- Gives a moulded tank's plain spout a thread for its screw cap.
- Datum: the spout's rim, z along its axis, away from the tank.
- Spout: HDPE, 42 mm outside, standing 20 mm above the tank's wall. It can't be moulded with a thread.
- Around the spout the tank is flat over a circle of 52 mm.
- Cap: internal thread 50 x 3 mm, reaching down to z −13.8 when closed. Its gasket must seal on the spout's rim and nowhere else.
- Load: repeated tightening by hand, plus up to 6 N of pressure on the cap.
- Fertiliser and pesticide run down the outside.
- Three to a tank, 450 a year.

HDPE can't be glued reliably but welds well to itself, so the ring is HDPE too and is hot-air welded round the spout. At 450 a year it is turned and threaded from stock in one chucking; a threaded mould wouldn't pay.

The bore is 42.2 mm, an easy slide over the spout. The ring is 19 mm tall and stands on the tank, so its top lies 1 mm below the rim. The gasket therefore meets only the spout, and a flaw in the weld can't let liquid out.

The thread runs 12 mm from the top, behind a 1.5 mm lead chamfer. A relief of 46 mm diameter lets the threading tool run out and the cap pass its last turn. Below it a foot, 2.5 mm high and 50 mm across, gives the weld a base and still fits on the flat.

CAD program (CadQuery, mm):

```python
"""Tank neck. Thread 50 x 3, with its top at z = 0, which lies 1 mm below the spout's rim. It is hot-air welded round a spout, outside the liquid and the seal."""

import cadquery as cq

NECK_D = 50
NECK_L = 20
SPOUT_D = 42
NECK_THREAD = 12
NECK_LEAD = 1.5
NECK_RELIEF_D = 46
NECK_FOOT = 2.5
NECK_BORE = SPOUT_D + 0.2
NECK_BELOW = 1


def lathed(*points):
    """A half section (radius, z) to revolve about Z."""
    return cq.Workplane("XZ").polyline(points).close()


outer, relief, bore, foot = NECK_D / 2, NECK_RELIEF_D / 2, NECK_BORE / 2, NECK_BELOW - NECK_L
# a moulded thread would lock a mould of two halves, so it is a ring of its own
result = lathed(
    (bore, 0),
    (outer - NECK_LEAD, 0),
    (outer, -NECK_LEAD),
    (outer, -NECK_THREAD),
    (relief, -NECK_THREAD),
    (relief, foot + NECK_FOOT),
    (outer, foot + NECK_FOOT),
    (outer, foot),
    (bore, foot),
).revolve(360, (0, 0, 0), (0, 1, 0))
```
